The elbows and knees of a 201 kg robot turn between two cheeks. One cheek is driven; the other only supports the joint, by a short axle that must also let the cables through.

Datum: the supporting cheek's inner face, on the hinge's axis.
- The cheek has a 50 mm bore, H7, 8 mm deep.
- The moving link's face is 1 mm away. A 50 × 65 × 7 mm ball bearing lies in it, with its inner ring from 0.5 to 7.5 mm beyond the datum.
- The bearing's outer ring must stay free to slide.
- A coil of wires, 38 mm across, passes through and winds and unwinds with the joint.
- Load: up to 1.2 kN across the axle, taken as if this side bore a whole leg's share.
- Dry inside; eight a year.

The cable coil decides the shape. A 44 mm bore leaves it 3 mm all round, and the bearing's 50 mm bore leaves the axle a wall of 3 mm. That is ample: 1,200 N about 4 mm from the cheek's face gives 4,800 N mm, and on a section modulus of 4,900 mm³ that is 1 MPa.

The press fit strains the ring far more. The seat is 50.09 mm in a 50 mm bore. If the axle took all of it, the hoop stress would be 0.09 / 50 × 70,000 = 126 MPa. 7075-T6 has several times that in hand.

The pressed end is 7.5 mm long, so it can't touch the bottom of the bore before the shoulder meets the cheek. The shoulder is 53 mm across and 0.5 mm thick, and the bearing's inner ring rests on it. The journal is 49.98 mm, for retaining compound. All of it is turned, with chamfers to lead both fits in.

CAD program (CadQuery, mm):

```python
"""Hinge axle."""

import cadquery as cq

PRESS = 0.09
RETAIN = 0.02
LEAD = 0.5  # lead-in chamfer
END_FLOAT = 0.5  # one ring of each idler bearing is free to slide this far
HINGE_BEARING = (50, 65, 7)
AXLE_SEAT = 8
HINGE_AXLE_BORE = 44


def journal_for(bearing):
    return bearing[0] - RETAIN


def axle_section(bearing, bore, seat):
    """A hollow axle: pressed into the cheek below z = 0, a shoulder in the gap, and above it the idler bearing's journal."""
    (d, _, width), shoulder = bearing, 1 - END_FLOAT
    return [(bore / 2, 0.5 - seat), ((d + PRESS) / 2, 0.5 - seat), ((d + PRESS) / 2, 0), (d / 2 + 1.5, 0), (d / 2 + 1.5, shoulder),
            (journal_for(bearing) / 2, shoulder), (journal_for(bearing) / 2, 1 + width), (bore / 2, 1 + width)]


section = axle_section(HINGE_BEARING, HINGE_AXLE_BORE, AXLE_SEAT)

result = (
    cq.Workplane("XZ")
    .polyline(section)
    .close()
    .revolve(360, (0, 0, 0), (0, 1, 0))
    .faces("<Z").edges(cq.selectors.RadiusNthSelector(-1)).chamfer(LEAD)
    .faces(">Z").edges(cq.selectors.RadiusNthSelector(-1)).chamfer(LEAD)
    .faces("<Z or >Z").edges(cq.selectors.RadiusNthSelector(0)).chamfer(0.3)
)
```
